- Carries one bearing of a conveyor's head shaft on the outside of the casing wall, and lets it slide to tension the belt.
- x runs back from the discharge mouth. The shaft's axis stands at x = 130.5 mm, and must move 40 mm forward and 10 mm back.
- Bearing: UCP 206, axis 42.9 mm above its base. The base is 165 × 48 mm, centred 25 mm from the wall, with two M12 clamp bolts 121 mm apart and flange nuts of 26 mm below.
- An M8 bolt comes through the wall at x = 39 mm, 67.5 mm below the shaft's axis. It holds a sliding guard and needs ± 25 mm along x.
- Room: x = 0 to 236 mm, where the lug of the jack screw begins.
- In a jam the shaft pulls the bearing back with 5.5 kN. The jack screw resists 8.5 mm above the base, so the block tips with 5.5 × 34.4 = 190 N·m.
- Splashed with coolant. Yearly need: 300.

A length of rolled angle already has the two faces needed, one for the wall and one for the bearing. I saw it from 50 × 50 × 5 S235, mill the slots and weld it on.

The heel is at the top. The bearing then sits on a flat outer face, with the angle's root radius out of its way below. The 50 mm leg carries the full 48 mm base. Over its travel the base reaches from x = 8 to 223 mm, so a shelf from 0 to 224 always supports it.

Two slots of 62 × 13 mm, centred at x = 55 and 176, give the M12 bolts their 50 mm of travel. A third, 58 × 9 mm, in the hanging leg lets the guard's M8 bolt shift.

When the block tips about its rear edge, the front bolt pulls with 190 / 0.143 = 1.3 kN, 20 mm out from the hanging leg. At yield, 27 mm of the 5 mm leg's length could bear that.

CAD program (build123d, mm):

```python
"""Shelf near."""

from math import radians, sin
from build123d import *

M8 = 8
M12 = 12
PITCH = 31.75
DISCHARGE_Z = 813
HEAD_X = 130.5
TEETH = 8
BLOCK_H = 42.9
BLOCK_BOLTS = 121
SHELF = 50
SHELF_T = 5
SHELF_L = 224
TAKE_UP, LET_OFF, SLOT_PLAY = 40, 10, 1
CHEEK_BOLT_X, CHEEK_BOLT_Z, CHEEK_SHIFT = 39, (809, 704), 25
PITCH_R = PITCH / 2 / sin(radians(180 / TEETH))
HEAD = (HEAD_X, round(DISCHARGE_Z - PITCH_R, 1))
SHELF_Z = HEAD[1] - BLOCK_H
CLAMP_SLOT, CHEEK_SLOT = (TAKE_UP + LET_OFF + M12, M12 + SLOT_PLAY), (2 * CHEEK_SHIFT + M8, M8 + SLOT_PLAY)
CLAMP_SLOT_X = [HEAD_X + (LET_OFF - TAKE_UP + end * BLOCK_BOLTS) / 2 for end in (-1, 1)]


def elevation(origin=(0, 0), y=0):
    """A plane for sketching in the machine's x and z, for a piece whose own origin lies there. It faces -y."""
    return Plane(origin=(-origin[0], y, -origin[1]), x_dir=(1, 0, 0), z_dir=(0, -1, 0))


def angle_bar(size, wall, length):
    """Equal angle along x, heel on the axis, one leg toward +y and one hanging down."""
    with BuildPart() as piece:
        with BuildSketch(Plane.YZ):
            Polygon((0, 0), (0, -size), (wall, -size), (wall, -wall), (size, -wall), (size, 0), align=None)
        extrude(amount=length)
    return piece.part


def slotted_shelf(start):
    """Carries a UCP 206; the slots give the take-up its travel."""
    with BuildPart() as shelf:
        with Locations((start, 0)):
            add(angle_bar(SHELF, SHELF_T, SHELF_L - start))
        with BuildSketch(), Locations([(x, SHELF / 2) for x in CLAMP_SLOT_X]):
            SlotOverall(*CLAMP_SLOT)
        extrude(amount=-SHELF_T, mode=Mode.SUBTRACT)
        with BuildSketch(elevation((0, SHELF_Z))), Locations((CHEEK_BOLT_X, CHEEK_BOLT_Z[1])):
            SlotOverall(*CHEEK_SLOT)
        extrude(amount=-SHELF_T, mode=Mode.SUBTRACT)
    return shelf.part


part = slotted_shelf(0)

with BuildPart() as piece:
    add(part)
    mirror(about=Plane.XZ, mode=Mode.REPLACE)

result = piece.part
```
